- Holds the encoder's magnet on the axis of a wheel, opposite a magnetic angle sensor.
- Magnet: a disc 6 mm across and 2.5 mm thick, magnetised across its diameter and brittle.
- Seat: a blind pocket in an aluminium cover, 10 mm across and 2.8 mm deep. Heights run from the pocket's floor toward the sensor.
- The magnet's front face belongs at 2.7 mm. The sensor's board lies at 5.7 mm, and the chip on it comes up to about 4 mm.
- The cover turns at up to 550 rpm and takes knocks. A magnet that comes loose would fall onto the sensor.
- The part mustn't disturb the field.
- 20,000 a year.

Brass doesn't bend the magnet's field, and it turns quickly from bar in one chucking.

The magnet is glued into a 6.1 mm bore from behind. In front of it stands a 0.4 mm lip with a 4.5 mm hole, so even if the glue lets go, the magnet can't reach the chip.

The bush is 10.04 mm across, a 0.04 mm press in its pocket, with a chamfer to start it. It is 3.1 mm long: lip, magnet and 0.2 mm to spare. The pocket's floor therefore meets the brass and never the magnet, which could crack. The same length puts the magnet's face at 2.7 mm without any adjustment.

The model, in OpenSCAD:

```openscad
// Magnet bush. z = 0 is the lip, which looks at the sensor.

$fn = 96;

lead_in = 0.4;  // chamfer outside, on the end that enters the pocket
encoder_magnet_d = 6;
encoder_magnet_h = 2.5;
bush_d = 10;
bush_press = 0.04;
bush_lip = 0.4;
bush_hole = 4.5;
bush_play = 0.1;
bush_sink = 0.3;
magnet_room = 0.2;  // the press bears on the bush, never on the magnet
bush_l = bush_lip + encoder_magnet_h + magnet_room;

r = (bush_d + bush_press) / 2;
seat = (encoder_magnet_d + bush_play) / 2;
top = bush_l;

rotate_extrude()
    polygon([
        [bush_hole / 2, 0],
        [r, 0],
        [r, top - lead_in],
        [r - lead_in, top],
        [seat + bush_sink, top],
        [seat, top - bush_sink],
        [seat, bush_lip],
        [bush_hole / 2, bush_lip]
    ]);
```
